Needed: the plate that ends a packaging cell's post at the bottom and passes its weight to a levelling foot.
- The post is 101.6 mm square stainless box, 4.76 mm wall, with 8 mm corners; this part closes its end.
- The foot has an M20 stem on the post's centreline. The stem screws into a nut, 30 mm across flats, welded on top of the plate inside the post, and a lock nut tightens from below.
- Load: up to 5 kN upward through the nut, when one module of about 1 t rocks on two feet.
- The next module's post stands 19 mm away, with a plate like this one on it.
- The floor is wet at times, and hands and mops pass the edges.
- 96 pieces a year.

The foot pushes at the middle of the post's open end, so the plate works in bending between the post's walls. It is laser-cut from 9.53 mm stainless plate. Taken as a strip over the 92 mm opening, 5 kN gives 115 N m on a net width of 90 mm: 84 MPa.

At 112 mm square it stands 5.2 mm out all round the post, which makes a ledge for a fillet weld. Two neighbouring plates still clear each other by 8.6 mm. The 22 mm hole passes the M20 stem with 1 mm to spare on each side, as the thread is in the nut. The corners are rounded to 4 mm, and the piece is small enough to tumble, which takes the sharpness off its edges.

The model, in CadQuery:

```python
"""Foot plate."""

import cadquery as cq

HEAVY = 9.53
FOOT_PLATE = 112
FOOT_STEM = 20

length = FOOT_PLATE
width = FOOT_PLATE
t = HEAVY
radius = 4

result = (
    cq.Workplane("XY")
    .box(length, width, t, centered=(True, True, False))
    .edges("|Z")
    .fillet(radius)
    .faces(">Z")
    .workplane(origin=(0, 0, t))
    .hole(FOOT_STEM + 2)
)
```
